- Where cables enter the hollow roll axis of a robot's forearm, this part holds them apart and keeps dirt out of the tube.
- Seat: a round recess 58.4 mm in diameter and 4 mm deep. A screwed plate closes it. Tube and plate both have a 50 mm bore on the same axis; the tube's is eased by 1.2 mm at the floor of the recess.
- Through it pass one sleeved bundle of 8 mm and one of 4 mm. Both have plugs that are larger than the bundles. Those of the 8 mm bundle are already fitted; those of the 4 mm bundle are fitted in place.
- The axis turns 200° each way, and the bundles twist beyond this point. They must not turn here.
- Grease and oil mist are present.
- Needed: 100 a year.

Plugs larger than their cables mean that the part must open from the side. A soft disc with slits does that, and NBR stands the grease. It is laser-cut from sheet, so it needs no mould.

The disc is 58 mm across and 5 mm thick. The 4 mm recess squeezes its rim by a fifth when the plate is screwed down. The rim is clamped over a ring about 3 mm wide, outside the eased bore, and this holds the disc against turning.

The holes are 7 and 3.5 mm, an eighth smaller than the bundles. They lie 13 mm to one side of the centre and 8 mm to the other, which leaves almost 16 mm of rubber between them. From each hole a 0.4 mm slit runs to the nearer edge. The slits point in opposite directions, so the disc stays in one piece while a bundle is laid in.

The clamped rim holds only the disc; the holes must hold the bundles. A hole of a bundle's own size would have no squeeze on it, and the bundle could turn in it. In the smaller holes, the rubber grips each bundle with an eighth of its diameter: 1 mm on the large one and 0.5 mm on the small one.

CAD program (build123d, mm):

```python
"""Cable insert."""

from build123d import *

X, Y, Z = Vector(1, 0, 0), Vector(0, 1, 0), Vector(0, 0, 1)


def facing(at, up):
    across = Y if abs(up.X) > 0.9 else X
    return Plane(origin=at, x_dir=across - up * across.dot(up), z_dir=up)


def disc(at, up, d):
    with BuildSketch(facing(at, up)) as sketch:
        Circle(d / 2)
    return sketch.sketch


WRIST_BUNDLE_D = 8
HEAD_BUNDLE_D = 4
INSERT_D = 58
INSERT_THICK = 5
GRIP = 1 / 8  # how much smaller than its bundle each hole is, so that the bundle can't turn
J4_WAYS = {"wrist": (-13, 0, WRIST_BUNDLE_D * (1 - GRIP)), "head": (8, 0, HEAD_BUNDLE_D * (1 - GRIP))}  # X, Y and bore of each hole in the disc


def rod(at, up, d, length, mode=Mode.ADD, taper=0):
    extrude(disc(at, up, d), length, taper=taper, mode=mode)


def pierced(spots, d, plane=Plane.XY, thick=10):
    with BuildSketch(plane) as holes:
        with Locations(*[tuple(p)[:2] for p in spots]):
            Circle(d / 2)
    extrude(holes.sketch, thick, mode=Mode.SUBTRACT)


def slit(at, degrees, wide):
    """Opens a hole to the sheet's edge, so that a finished harness is laid in from the side."""
    with BuildSketch(Pos(*at) * Rot(0, 0, degrees)) as gap:
        Rectangle(40, wide, align=(Align.MIN, Align.CENTER))
    extrude(gap.sketch, 10, mode=Mode.SUBTRACT)


with BuildPart() as body:
    rod((0, 0, 0), Z, INSERT_D, INSERT_THICK)
    for y, z, d in J4_WAYS.values():
        pierced([(y, z)], d)
        slit((y, z), 180 * (y < 0), 0.4)

result = body.part
```
